Design the right-handed propeller for a ducted underwater thruster that must push both ways. All positions run outboard from the flat front face of the motor housing.

- Thrust of about 11 N at 1,000 rpm, for no more than 0.2 N m; 0.4 N m when stalled.
- The shaft is 5 mm across from 15 mm outward and ends at 39 mm; inboard of 15 mm a cone widens it to 6 mm at 13.5 mm. A 2 × 14 mm cross pin stands through it at 17 mm.
- A 17 mm spinner is screwed against the shaft's end.
- A fixed snout, 21 mm across, holds the shaft seal and reaches out to 13.5 mm. Keep weed and line away from it.
- The duct has a 106 mm bore, from -19 to 31 mm.
- Fresh water to 5 m.
- Six a year.

Six a year doesn't pay for a mould, and twisted blades are slow to mill, so the propeller is sintered in PA12 and only its 5 mm bore is reamed.

Three broad blades reach 103 mm, which leaves 1.5 mm to the duct all round. Their sections are flat with round edges, because thrust is needed in both directions, and the pitch is a constant 114 mm. They thin from about 3.2 mm at the hub to 1.7 mm at the tip. About 4 N on each blade bends its root at roughly 2 MPa.

The 34 mm hub is hollow at the back: a skirt, bored to 23 mm, runs over the snout and shields the seal with 1 mm of clearance. A slot at the skirt's floor drops over the cross pin. At stall each end of the pin presses with about 42 N on 9 mm² of nylon, under 5 MPa. The slot leaves 0.3 mm of end play, so that the spinner clamps on the shaft and not on the plastic. The bore's mouth at the skirt's floor has a 90° countersink, 6 mm across, to keep that play: a sharp mouth would meet the shaft's cone after less than 0.05 mm, which is finer than sintering holds, and the spinner might clamp the plastic after all. With the countersink the hub could move 0.5 mm before it met the cone, so the pin stops it first.

The part in FreeCAD (millimetres):

```python
"""Right-hand propeller. z runs outboard along the shaft, and the motor housing's front face lies at z = 31."""

import math
import FreeCAD as App
import Part
from FreeCAD import Vector

JOURNAL_D, BORE_SINK = 5, 6  # the bore's mouth is countersunk, to clear the shaft's cone
HUB_D, HUB_Z, HUB_CREST, HUB_TIP_D, SKIRT_D, SKIRT_END = 34, (32, 70), 46, 18, 23, 46
PIN_Z, PIN_D, PIN_L, HUB_PLAY = 48, 2, 14, 0.3
PROP_D, BLADES, BLADE_Z, BLADE_DEPTH, BLADE_ANGLE = 103, 3, 42, 18.5, 54
BLADE_ROWS = ((13, 3.4), (24, 2.8), (35, 2.2), (46, 1.8), (53, 1.7))  # radius and thickness
AXIS = Vector(0, 0, 1)


def rod(d, z0, z1):
    return Part.makeCylinder(d / 2, z1 - z0, Vector(0, 0, z0))


def slot(r, length, thickness, angle):
    center = Vector(r, 0, BLADE_Z)
    along = Vector(0, math.cos(angle), math.sin(angle))
    side = Vector(0, -math.sin(angle), math.cos(angle)) * (thickness / 2)
    end = along * (length / 2)
    straight = along * ((length - thickness) / 2)
    p1, p2 = center - straight - side, center + straight - side
    p3, p4 = center + straight + side, center - straight + side
    return Part.Wire([
        Part.LineSegment(p1, p2).toShape(),
        Part.Arc(p2, center + end, p3).toShape(),
        Part.LineSegment(p3, p4).toShape(),
        Part.Arc(p4, center - end, p1).toShape(),
    ])


hand = 1

sections = []
for r, thickness in BLADE_ROWS:
    across = 2 * r * math.tan(math.radians(BLADE_ANGLE / 2))
    sections.append(slot(r, math.hypot(across, BLADE_DEPTH), thickness, hand * math.atan2(BLADE_DEPTH, across)))
blade = Part.makeLoft(sections, True, False, False, 8)
# the cylinder's seam is turned away from the blade, to keep the tip in one face
blade = blade.common(rod(PROP_D, *HUB_Z).rotated(Vector(0, 0, 0), AXIS, 180))

# the hub's arc leaves the crest parallel to the shaft
dx, dz = (HUB_D - HUB_TIP_D) / 2, HUB_Z[1] - HUB_CREST
arc_r = (dx**2 + dz**2) / (2 * dx)
half = math.atan2(dx, dz)
crest = Vector(HUB_D / 2, 0, HUB_CREST)
tip = Vector(HUB_TIP_D / 2, 0, HUB_Z[1])
middle = crest + Vector(-arc_r * (1 - math.cos(half)), 0, arc_r * math.sin(half))
outline = Part.makePolygon([tip, Vector(0, 0, HUB_Z[1]), Vector(0, 0, HUB_Z[0]), Vector(HUB_D / 2, 0, HUB_Z[0]), crest])
profile = Part.Wire(outline.Edges + [Part.Arc(crest, middle, tip).toShape()])
prop = Part.Face(profile).revolve(Vector(0, 0, 0), AXIS, 360)

prop = prop.multiFuse([blade.rotated(Vector(0, 0, 0), AXIS, i * 360 / BLADES) for i in range(BLADES)])
prop = prop.cut(rod(SKIRT_D, HUB_Z[0], SKIRT_END))
prop = prop.cut(rod(JOURNAL_D, *HUB_Z))
prop = prop.cut(Part.makeCone(BORE_SINK / 2, JOURNAL_D / 2, (BORE_SINK - JOURNAL_D) / 2, Vector(0, 0, SKIRT_END)))
pin_w, pin_h = PIN_L + 1, PIN_D + 0.2
prop = prop.cut(Part.makeBox(pin_w, pin_h, PIN_Z + PIN_D / 2 + HUB_PLAY - SKIRT_END, Vector(-pin_w / 2, -pin_h / 2, SKIRT_END)))

result = prop
Part.show(result)
```
